Dust must not drift from the open drum of a robot's base into its electrical duct. Fill the duct's cross-section round the cable clamp that stands in it.

The duct is a raw cast channel, 244 wide and 145 high, with 12 mm corner radii. On the middle of its floor stands a plastic clamp, 40 mm long. Its round body is 60 across, centred 38 mm above the floor, on a foot 44 wide. The clamp closes on the cable gaiter itself, so only the space round the clamp is yours.

Nothing loads the seal and nothing moves against it. Cast walls vary by a millimetre or so. The seal goes in by hand after the clamp. 300 a year.

Rough cast walls call for something that gives, so this is a block of closed-cell EPDM foam, held by its own squeeze. At 300 a year I cut it by water jet and save the die; a laser would char foam this thick, on the very edges that seal.

It is 5 mm oversize on every side, 254 × 155 with 17 mm corners, which takes up the casting's variation and still presses everywhere. The hole for the clamp is 55 across, 5 under the clamp's 60. The slot for the foot is 39 wide against 44, and runs out through the bottom edge, so the foam straddles the foot.

Thickness is 20 mm. That is half the clamp's length, so the whole edge of the hole lies on the clamp's body, and the block is stiff enough not to fold over when it is pushed in.

The part in CadQuery (millimetres):

```python
"""Duct seal. x runs across the duct from its middle, y upward with the duct's floor at y = 30, and z along the duct."""

import cadquery as cq

HOLDER_FOOT = 22
CABLE_CLAMP = (48, 60, 38, 40)
DUCT_H = 192
DUCT_FLOOR = 30
DUCT_ROOM, DUCT_SEAL_T, DUCT_SQUEEZE = (122, DUCT_H - 17), 20, 5  # a foam block, cut oversize for the cast walls, sits round the harness's clamp and shuts the duct off from the open drum

_, outer, height, _ = CABLE_CLAMP
seal = (
    cq.Workplane("XY", origin=(0, DUCT_FLOOR - DUCT_SQUEEZE, 0))
    .box(
        2 * (DUCT_ROOM[0] + DUCT_SQUEEZE),
        DUCT_ROOM[1] - DUCT_FLOOR + 2 * DUCT_SQUEEZE,
        DUCT_SEAL_T,
        centered=(True, False, False),
    )
    .edges("|Z")
    .fillet(12 + DUCT_SQUEEZE)
)
clamp = (
    cq.Workplane("XY")
    .center(0, DUCT_FLOOR + height)
    .circle((outer - DUCT_SQUEEZE) / 2)
    .extrude(DUCT_SEAL_T)
)
foot = cq.Workplane("XY").box(
    2 * HOLDER_FOOT - DUCT_SQUEEZE,
    DUCT_FLOOR + height,
    DUCT_SEAL_T,
    centered=(True, False, False),
)

result = seal.cut(clamp).cut(foot)
```
